Job: hold a boat's carrying bar above its roof. The bar's underside has a milled flat, 10 long and 6.6 across, which must sit 26 above the roof's outer face. The roof is a plastic skin 2.2 thick with a 5.5 hole. An M5 bolt comes from inside, through an aluminium backing plate 30 wide and 1.5 thick, which keeps its head off the plastic, then through skin and post into the bar, and is tightened to about 1 kN.

That clamping force stays on the plastic for years, in summer heat, and must not sink into it. In use the bar is pulled up with 76 N, at times all over one post. Trays stand on either side, 32 from the bolt's axis. Rain, mud and wet hands are normal. 240 a year, two for each boat.

The bolt carries the lift, so the post works as a spacer in compression. What limits it is the plastic under its foot.

A plain 9.8 mm post with a 5.5 bore would stand on 52 mm² and press at 19 MPa under 1 kN. A foot 15 in diameter offers 153 mm² and brings that down to 6.5 MPa. The foot is 6 high with a 1 mm chamfer.

Above it the post is 9.8 in diameter, with a 0.5 chamfer at the top. The bore leaves a wall of 2.15. The bar's flat is a recess 1 deep and 10 long, so a post of 10 would have no play between its ends, and one turned slightly large would hold the bar off its seat. The 9.8 gives 0.1 at either end. Overall height is 26, faced at both ends so the bar sits level.

All surfaces are round about one axis, so it is turned from bar and parted off. Stainless 303 cuts freely and needs only a polish against rain.

The model, in CadQuery:

```python
"""Handle post."""

import cadquery as cq

M5_CLEAR = 5.5
HOUSE_Z = 69
BAR_D = 12
BAR_Z = 100
BAR_FLAT = 1
POST_D = 9.8  # 0.1 of play at either end of the bar's recess
POST_FOOT_D = 15
POST_FOOT_H = 6
POST_H = BAR_Z - BAR_D / 2 + BAR_FLAT - HOUSE_Z

post = (
    cq.Workplane("XY")
    .circle(POST_FOOT_D / 2)
    .extrude(POST_FOOT_H)
    .faces(">Z")
    .edges()
    .chamfer(1)
    .faces(">Z")
    .workplane()
    .circle(POST_D / 2)
    .extrude(POST_H - POST_FOOT_H)
    .faces(">Z")
    .edges()
    .chamfer(0.5)
    .faces(">Z")
    .workplane()
    .hole(M5_CLEAR)
)

result = post
```
